- 40 a year, one for each robot's camera mast.
- Gives the mast a firm, repeatable seat on a steel lug of the robot's frame.
- The mast is a square tube of aluminium 6061, 35 mm wide with a 3 mm wall. The rail stays on it for good.
- The lug's flat face is parallel to the tube's side and 12 mm from it.
- The lug is 10 mm thick. In one upright line, 2 mm ahead of the tube's centre line, it has from the bottom: a clearance hole for M6 at 0, a 6 mm dowel hole at 14, a 6 mm slot for a dowel at 61, and another M6 clearance hole at 75.
- Screws go in from the lug's side.
- Carries about 2 kg through shocks of 5 g, outdoors.

The tube's 3 mm wall would hold only three turns of an M6 thread, so the threads go into a solid bar that also fills the 12 mm gap. The bar is 6061, like the tube, and is welded to it all round.

It is milled to 16 × 93 × 12 mm. On the 35 mm side that leaves 7.5 mm in front and 11.5 mm behind for the weld beads. Both M6 threads run through the full 12 mm.

The two dowel holes are reamed to 5.98 mm so that 6 mm pins press in and stay with the mast. Both are round, because the lug's slot already takes up any error in their spacing.

The model, in CadQuery:

```python
"""Mast rail, seen from the side in the robot's coordinates: x runs forward, y up, z from the tube towards the lug.

The lug's face is z = 0, the tube's centre line x = 110, and the lower M6 hole, the brief's 0, lies at (112, 291).
"""

import cadquery as cq

FRAME_HALF = 113
FLANGE_PIN_SEAT = 5.98
MAST_AT = (110, 147.5)
MAST_W = 35
MAST_LUG_Z, MAST_LUG_T, MAST_RAIL_X = (282, 375), 10, (104, 120)
MAST_SCREWS = [(sum(MAST_RAIL_X) / 2, z) for z in (291, 366)]
MAST_DOWELS = [(sum(MAST_RAIL_X) / 2, z) for z in (305, 352)]
MAST_RAIL_T = MAST_AT[1] - MAST_W / 2 - FRAME_HALF - MAST_LUG_T / 2

rail = (
    cq.Workplane("XY")
    .moveTo(sum(MAST_RAIL_X) / 2, sum(MAST_LUG_Z) / 2)
    .rect(MAST_RAIL_X[1] - MAST_RAIL_X[0], MAST_LUG_Z[1] - MAST_LUG_Z[0])
    .extrude(-MAST_RAIL_T)
    .edges("|Z")
    .fillet(3)
    .faces(">Z")
    .workplane(origin=(0, 0, 0))
    .pushPoints(MAST_SCREWS)
    .hole(6)
    .pushPoints(MAST_DOWELS)
    .hole(FLANGE_PIN_SEAT)
)

result = rail
```
